Each driven wheel of a radio-controlled toy buggy needs a hub between axle and rim. All distances are from the car's centre plane. The steel hexagon shaft, 4 mm across flats, ends at 36 mm. The shell's wall, from 25.7 to 28 mm, has a greased 7.2 mm seat in which this hub is the axle's bearing; the axle is laid in from above, and the hub must also locate it sideways. The rim's web runs from 48.1 to 55.9 mm. It has a hole for a 4.8 mm cross axle in its centre and, 8 mm from it, a ring of six 4.9 mm holes for snap pins; the two in line with the cross, one to each side, are used. A 3.9 mm bush outside the web must find grip too. Inside the rim, 26 mm of diameter is free. The tyre's middle is at 50 mm; it takes 100 N from below, and up to 55 mN m of drive. Make 100,000 a year.

Acetal runs well in a plastic seat and holds a press fit, so one moulding can be bearing, coupling and wheel mount.

Inside, a 13 mm hexagon socket, 3.92 mm across flats, is pressed on the shaft. The 7 mm journal lies between two shoulders of 8.2 mm, 2.8 mm apart on a wall of 2.3 mm; these locate the axle, with 0.3 mm of play inside the wall and 0.2 mm outside it.

Beyond the shaft's end the plastic is alone. There 100 N acts 14 mm away: 1,400 N mm on a sleeve of 8.2 mm with a 3.4 mm bore, about 27 MPa. That is acceptable in acetal.

Outside, a bar with two pin holes, 23.4 mm long, fits inside the rim. The pins and the keyed stub take the drive torque. The cross stub stands out 12 mm, through the web and the bush. Pockets beside its root and the bore behind it keep the thick middle from sinking.

The part in build123d (millimetres):

```python
"""Rear hub. Its journal runs in the shell's wall, between a collar and a shoulder. The origin is in the middle of the bar, 44 mm from the car's centre plane, and Z points outward."""

from functools import cache
from math import atan2, cos, degrees, dist, radians, sin, sqrt, tan
from build123d import *

PITCH = 8
WIDE = 7.4
THICK = 7.8
HOLE_D, CBORE_D, CBORE_H = 4.9, 6.2, 0.8
AXLE_D, ARM = 4.8, 1.8
GRIP = 0.04  # the shaft's socket is this much tight on each side; as in any such kit, the moulds of pin holes and cross stub are held to 0.02
DRAFT, CORE_DRAFT = 0.6, 0.8
TRACK = 100
RIM_OFFSET = 2  # the rim's hub lies this far off its middle
HALF_W = 28
WALL = 2.3
LEAD_IN = 0.4
SHAFT_AF, SHAFT_LONG = 4, 72  # drawn bar: it bears 165 N on each wheel
JOURNAL_D, JOURNAL_Y, SLEEVE_D = 7, 23, 8.2
REAR_HUB_Y = TRACK / 2 + RIM_OFFSET - PITCH
FORE, AFT, LEFT, RIGHT, DOWN, UP = (Vector(v) for v in ((-1, 0, 0), (1, 0, 0), (0, -1, 0), (0, 1, 0), (0, 0, -1), (0, 0, 1)))
SIDES = (-1, 1)
CUT = Mode.SUBTRACT


def toward(start, angle, length):
    return start[0] + length * cos(radians(angle)), start[1] + length * sin(radians(angle))


def bearing(start, end):
    return degrees(atan2(end[1] - start[1], end[0] - start[0]))


@cache
def cross(span, arm):
    """A cross with rounded tips."""
    with BuildSketch() as sketch:
        Rectangle(2 * span, arm)
        Rectangle(arm, 2 * span)
        Circle(span / 2, mode=Mode.INTERSECT)
    return sketch.sketch


def outline(points, plane=Plane.XY):
    return plane * Face(Wire.make_polygon([(*p, 0) for p in points])) if sum(a[0] * b[1] - a[1] * b[0] for a, b in zip(points, [*points[1:], points[0]])) > 0 else outline(points[::-1], plane)


def turned(points, axis=Axis.Z, mode=Mode.ADD):
    """Revolves (radius, height) points about Z, or about X with the height along it."""
    section = outline(points, Plane.XZ) if axis == Axis.Z else outline([(h, r) for r, h in points], Plane.XZ)
    revolve(section, axis, mode=mode)


def block(x, y, z, mode=Mode.ADD, draft=0):
    """A box between pairs of limits. It rises from the first z to the second, and narrows by its draft."""
    face = outline([(x[0], y[0]), (x[1], y[0]), (x[1], y[1]), (x[0], y[1])], Plane.XY.offset(z[0]))
    raised(face, z[1] - z[0], draft, mode)


def raised(face, height, draft=DRAFT, mode=Mode.ADD):
    """Extrudes a face that looks up, upward or downward, narrowing as it goes."""
    for each in face.faces():
        add(Solid.extrude_taper(each if height > 0 else -each, (0, 0, height), draft) if draft else Solid.extrude(each, (0, 0, height)), mode=mode)


def drafted(face, height):
    """Extrudes a face to both sides of the mould's parting."""
    raised(face, height / 2)
    raised(face, -height / 2)


def post(at, d, z, draft=DRAFT, mode=Mode.ADD):
    """A round boss, or a cored hole, from the first z to the second."""
    high = abs(z[1] - z[0])
    plane = Plane((*at, z[0]), x_dir=AFT, z_dir=UP if z[1] > z[0] else DOWN)
    add(Solid.make_cone(d / 2, d / 2 - high * tan(radians(draft)), high, plane) if draft else Solid.make_cylinder(d / 2, high, plane), mode=mode)


def lead_in(at, d, z, way):
    """Chamfers the mouth, at z, of an upright hole that runs up (1) or down (-1) from there."""
    post(at, d + 2 * LEAD_IN, (z, z + way * (LEAD_IN + 0.1)), 45, CUT)


def pin_holes(places):
    """The kit's pin hole with both counterbores, along each place's z."""
    seat, r, big = THICK / 2 - CBORE_H, HOLE_D / 2, CBORE_D / 2
    low, high = -THICK / 2 - 0.15, THICK / 2 + 0.15
    lean = tan(radians(CORE_DRAFT))  # a core pin from each side; they meet in the middle
    wall = [(big + CBORE_H * lean, low), (big, -seat), (r + seat * lean / 2, -seat), (r - seat * lean / 2, 0), (r + seat * lean / 2, seat), (big, seat), (big + CBORE_H * lean, high)]
    tool = Solid.revolve(outline([(0, low), *wall, (0, high)], Plane.XZ), 360, Axis.Z)
    add([place * tool for place in places], mode=CUT)


def slot_face(a, b, d):
    with BuildSketch() as sketch:
        with Locations(((a[0] + b[0]) / 2, (a[1] + b[1]) / 2)):
            SlotCenterToCenter(dist(a, b), d, rotation=bearing(a, b))
    return sketch.sketch


def axle_bar(start, end):
    """A length of cross axle along X with tapered tips."""
    r = AXLE_D / 2
    with BuildPart(mode=Mode.PRIVATE) as bar:
        extrude(Plane.YZ.offset(start) * cross(AXLE_D, ARM), end - start)
        turned([(0, start), (r - 0.6, start), (r + 0.2, start + 0.8), (r + 0.2, end - 0.8), (r - 0.6, end), (0, end)], Axis.X, Mode.INTERSECT)
    return bar.part


def outward(side, inner, outer):
    return sorted((side * inner, side * outer))


def hexagon(across):
    return outline([toward((0, 0), 60 * k, across / sqrt(3)) for k in range(6)])


def hub_bar(stub):
    """What a rim is pinned to: two pin holes and a cross stub, along +Z."""
    drafted(slot_face((-PITCH, 0), (PITCH, 0), WIDE), THICK)
    add(Rot(Y=-90) * axle_bar(2, THICK / 2 + stub))
    pin_holes([Pos(side * PITCH, 0) for side in SIDES])
    for x in SIDES:  # cored out on both sides of the stub
        for y in SIDES:
            block(outward(x, 3, 4.5), outward(y, 0.9, WIDE), (-2.3, 2.3), CUT)


end, collar, shoulder, bottom = (y - REAR_HUB_Y for y in (JOURNAL_Y, HALF_W - WALL - 0.3, HALF_W + 0.2, SHAFT_LONG / 2))
with BuildPart() as part:
    hub_bar(1.5 * PITCH)
    turned([(0, end), (SLEEVE_D / 2, end), (SLEEVE_D / 2, collar), (JOURNAL_D / 2, collar), (JOURNAL_D / 2, shoulder), (SLEEVE_D / 2, shoulder), (SLEEVE_D / 2, -THICK / 2), (0, -THICK / 2)])
    extrude(Pos(0, 0, end) * hexagon(SHAFT_AF - 2 * GRIP), bottom - end, mode=CUT)
    lead_in((0, 0), SHAFT_AF + 0.2, end, 1)
    post((0, 0), 3.4, (bottom, 2), DRAFT, CUT)

result = part.part
```
